Eight a year, four per robot. This arm holds one end of a side cover out from the cart's frame. Take the outer face of the frame's long rail as datum: a vertical steel face 60 mm high, measured over its 4 mm rounded edges, with its top edge against the deck's underside. The cover's steel bracket has a flat vertical leg, 56 mm wide, whose back stands 136 mm out from that face and reaches well above and below the rail. The deck lies over the arm and must rest flat on it. Someone may step on the cover: allow 500 N downward, 206 mm out from the datum. Towards the wheel there is 90 mm free from the arm's centre line. Expect rain, mud and washing.

The arm is a short cantilever between two steel faces, so it is a piece of steel box tube welded at both ends. Tube 60 mm high matches the rail and brings its top level with the deck's underside. At 40 mm wide it leaves 8 mm of the bracket's leg on each side for the weld.

Sawn to 136 mm, 40 × 60 × 2 S235 with 4 mm corners has a section modulus of about 6,100 mm³. The step gives 500 × 206 / 6,100 = 17 MPa, so the 2 mm wall is ample.

Both ends are closed by welding. At the rail the weld also fills the grooves along its rounded edges. The deck reaches right up to the bracket's leg, so a fillet across the top there would hold it up, and a plain square end would leave no room for a flush weld. That end's top edge is therefore bevelled by 1.5 mm, which leaves 0.5 mm of the wall to butt against the leg, and the welds across the top are ground flush at both ends. One 6.6 mm hole in the underside lets hot air out during welding and coating, and drains water later. The arm is powder-coated with the frame.

The model, in FreeCAD:

```python
"""Outrigger.

x = 0 is the arm's centre line. y runs outward from the cart's middle, with the rail's outer face at y = 180.
z runs up from the floor, with the deck's underside at z = 404.
"""

import FreeCAD as App
import Part
from FreeCAD import Vector

UP = Vector(0, 0, 1)

FRAME_Z, FRAME_H, FRAME_WALL, TUBE_R = 344, 60, 2, 4
RAIL_Y, RAIL_W = 160, 40
DECK_Z = FRAME_Z + FRAME_H
DECK_HALF = 316
HANGER_Y = RAIL_Y + RAIL_W / 2


def rounded_bar(inset, radius):
    """A bar along y, inset from the frame's outside, with its long edges rounded."""
    bar = Part.makeBox(
        RAIL_W - 2 * inset, DECK_HALF - HANGER_Y, FRAME_H - 2 * inset,
        Vector(-RAIL_W / 2 + inset, HANGER_Y, FRAME_Z + inset),
    )
    return bar.makeFillet(radius, [e for e in bar.Edges if e.BoundBox.YLength > 1])


tube = rounded_bar(0, TUBE_R).cut(rounded_bar(FRAME_WALL, TUBE_R - FRAME_WALL))

# bevel for the weld under the deck, which is ground flush
x0 = -RAIL_W / 2
bevel = Part.Face(Part.makePolygon([
    Vector(x0, DECK_HALF - 1.5, DECK_Z),
    Vector(x0, DECK_HALF, DECK_Z),
    Vector(x0, DECK_HALF, DECK_Z - 1.5),
    Vector(x0, DECK_HALF - 1.5, DECK_Z),
])).extrude(Vector(RAIL_W, 0, 0))
tube = tube.cut(bevel)

vent = Part.makeCylinder(6.6 / 2, 2 * FRAME_WALL, Vector(0, 250, FRAME_Z), UP)

result = tube.cut(vent)
Part.show(result)
```
